- One of a pair that carries a boom's pivot on a slewing post.
- Post: Ø168 mm tube, its top 60 mm above the pivot. The cheek lies against the tube's flank, 84 mm from the middle plane, and can touch it only up to that top.
- Pivot axis: horizontal, 130 mm ahead of the post's axis.
- A flange bearing sits on the outer face: 117 mm square, four M12 screws on a 92 mm square, 44 mm deep. Its screws go in from outside; the boom blocks the inner face.
- The Ø35 spindle ends 144 mm from the middle plane and must fill the bearing.
- A cross web will join the pair below the boom.
- Worst load: 15 kN at the bearing, in any direction in the cheek's plane.
- Outdoors; 120 a year.

With no access from inside, the bearing screws need threads in the cheek itself. That sets the thickness: 12 mm of S355 gives M12 one diameter of thread. It also puts the bearing's outer end at 84 + 12 + 44 = 140 mm, inside the spindle's 144.

The blank is laser-cut, with chamfered edges. It meets the post along 360 mm of height. The pivot is 130 mm ahead of that joint and 120 mm above its middle, so in the worst direction the 15 kN load has a lever of 177 mm. It gives 15,000 × 177 / (12 × 360² / 6) = 10.2 MPa in bending and at most 15,000 / (12 × 360) = 3.5 MPa direct, under 14 MPa in all, so height is for stiffness and weld length, not strength.

The top edge is 66 mm above the pivot and fully backs the bearing, which needs 58.5. From the foot the lower edge rises at 47° to the front, where the cheek has less to carry, and the web follows this slope. The spindle hole is 40 mm, 2.5 mm clear all round.

The cheeks are welded to the post and painted with it.

The model, in build123d:

```python
"""Cheek. About the boom's pivot."""

from build123d import *

CUT = Mode.SUBTRACT
POST_TOP = 4260
POST_CAP_T = 6
PIVOT_X = 130
PIVOT_Z = 4200
SHAFT_D = 35
CHEEK_T, CHEEK_FRONT, CHEEK_CHIN, CHEEK_TOE, CHEEK_FOOT = 12, 254, 4132, 38, 3900
BEARING_BOLTS = 92
SIDES = (-1, 1)


def corners(width, height):
    return [(i * width / 2, k * height / 2) for i in SIDES for k in SIDES]


def outline(points):
    Polygon(*points, align=None)


def holes(points, d):
    with Locations(*points):
        Circle(d / 2, mode=CUT)


top = POST_TOP + POST_CAP_T
with BuildPart() as cheek:
    with BuildSketch():
        with Locations((-PIVOT_X, -PIVOT_Z)):
            outline([(-CHEEK_T, CHEEK_FOOT), (CHEEK_TOE, CHEEK_FOOT), (CHEEK_FRONT, CHEEK_CHIN), (CHEEK_FRONT, top), (-CHEEK_T, top)])
        holes([(0, 0)], SHAFT_D + 5)
        holes(corners(BEARING_BOLTS, BEARING_BOLTS), 12)
    extrude(amount=CHEEK_T)

result = cheek.part
```
